- Closes one flank of a robot's pedestal, beside the lift. A fitter must be able to take it off without removing the pedestal's roof.
- Datum: deck's top face, and the lift's centre line; x along the flank.
- Below: two 6 mm pins stand 4 mm out of the deck, at x = ±74 and 174 mm from the centre line.
- Above: the roof's underside at 973 mm, with holes for M4 screws over the same two points.
- Beside it: the neighbouring panels' edges at x = ±115. Their outer faces lie 190 mm from the centre line, and this one is to be flush.
- Behind: the lift's frame comes out to 141 mm, and its ground plate, 20 mm thick on the deck, to 155 mm. Leads run along the flank at several heights between deck and roof, out to 182 mm.
- Load: people leaning on it. Painted indoor machine.
- 400 a year.

A panel that people lean on needs stiff ends and no visible screws on its face. DC01 sheet of 2 mm, laser cut and bent, gives both: a lip of 25 mm is turned inward at top and bottom.

Both long edges have a flange of 25 mm too, turned inward, and the lips are cut back at the corners to make room for its bend. With flat edges the panel would be a strip of 228 x 2 mm between the lips, 973 mm long: 80 N at mid-height would bow it in by 48 mm, onto the lift's frame 47 mm behind it. With the flanges, 250 N bow it by 1.4 mm, at 82 MPa against a yield point of at least 140 MPa.

Leads that reach out to 182 mm would run through these flanges. The wiring's designer is asked to lay them within 160 mm of the centre line, 22 mm further in. That is 5 mm clear of the flanges, and leaves the leads 19 mm of room beside the lift's frame.

The lower lip has two 6.6 mm holes that drop over the deck's pins. The upper lip has two holes for M4 clinch nuts, which the screws through the roof pull up. With those two screws out, the panel tilts from under the roof and lifts off its pins.

The lips and flanges end 165 mm from the centre line, 10 mm clear of the lift's ground plate below and 24 mm clear of its frame above. The holes lie 16 mm behind the outer face, which puts that face at 190 mm, flush with its neighbours. A width of 228 mm leaves seams of 1 mm.

CAD program (build123d, mm):

```python
"""Column cover. x = 0 is the lift's centre line, y is up from the deck, and z runs inward from the outer face, which stands 190 from the centre line."""

import functools
from build123d import *

CLEAR = {2.5: 2.9, 3: 3.4, 4: 4.5, 5: 5.5, 6: 6.6, 8: 9, 10: 11}
CLINCH_HOLE = 5.4
DECK_Z = 200
SHEET = 2
TOP_Z = 1175
LIP = 25
COLUMN_X = 114
COVER_H = TOP_Z - SHEET - DECK_Z
HIGH = (Align.CENTER, Align.CENTER, Align.MAX)


def outline(points, plane=Plane.XY):
    area = sum(a[0] * b[1] - b[0] * a[1] for a, b in zip(points, points[1:] + points[:1]))
    with BuildSketch(plane) as sketch:
        Polygon(*(points if area > 0 else points[::-1]), align=None)
    return sketch.sketch


def rectangle(x0, x1, y0, y1):
    return [(x0, y0), (x1, y0), (x1, y1), (x0, y1)]


def drill(places, d, depth):
    """Holes from each place down its own z."""
    with Locations(*places):
        Cylinder(d / 2, depth, align=HIGH, mode=Mode.SUBTRACT)


def flange(a, b, height, t=SHEET, angle=90, on=Plane.XY, shape=None):
    """Bends a flange up from the edge a-b, which has the sheet on its left; the inside radius is one thickness.
    height: over the outside of a square bend. Returns the flange's outer face: x from b to a, y away from the bend, z inward."""
    start, end = on.from_local_coords((*a, 0)), on.from_local_coords((*b, 0))
    width, back = (end - start).length, (start - end).normalized()
    axis = Axis(end + on.z_dir * 2 * t, back)
    edge = outline(rectangle(0, width, 0, t), Plane(origin=end, x_dir=back, z_dir=back.cross(on.z_dir)))
    revolve(edge, axis=axis, revolution_arc=angle)
    face = Plane(origin=end.rotate(Axis((0, 0, 0), back), angle) + axis.position - axis.position.rotate(Axis((0, 0, 0), back), angle),
                 x_dir=back, z_dir=on.z_dir.rotate(Axis((0, 0, 0), back), angle))
    extrude(outline(shape or rectangle(0, width, 0, height - 2 * t), face), t, dir=face.z_dir)
    return face


LIP_HOLE = LIP - 9  # from a cover's outside to the screws in its lips
COLUMN_COVER = (-COLUMN_X, COLUMN_X)
BEND = 2 * SHEET  # outside radius
RELIEF = 2  # lips and flanges stop so far short of the flat's corners


def cover(half, lip_half, screws):
    """A panel with y up from the deck and a lip at each end: holes for clinch nuts on top, and for the deck's pins below."""
    extrude(outline(rectangle(-half, half, BEND, COVER_H - BEND)), SHEET)
    flange((-lip_half, BEND), (lip_half, BEND), LIP)
    flange((lip_half, COVER_H - BEND), (-lip_half, COVER_H - BEND), LIP)
    drill([Pos(x, 0, LIP_HOLE) * Rot(90, 0, 0) for x in screws], CLEAR[6], SHEET)
    drill([Pos(x, COVER_H, LIP_HOLE) * Rot(-90, 0, 0) for x in screws], CLINCH_HOLE, SHEET)


@functools.cache
def make_side_cover(span):
    """Flanges along its upright edges keep it straight when people lean on it."""
    half = (span[1] - span[0]) / 2
    side, low, high = half - BEND, BEND + RELIEF, COVER_H - BEND - RELIEF
    with BuildPart() as panel:
        cover(side, side - RELIEF, (40 - half, half - 40))
        flange((side, low), (side, high), LIP)
        flange((-side, high), (-side, low), LIP)
    return panel.part


result = make_side_cover(COLUMN_COVER)
```
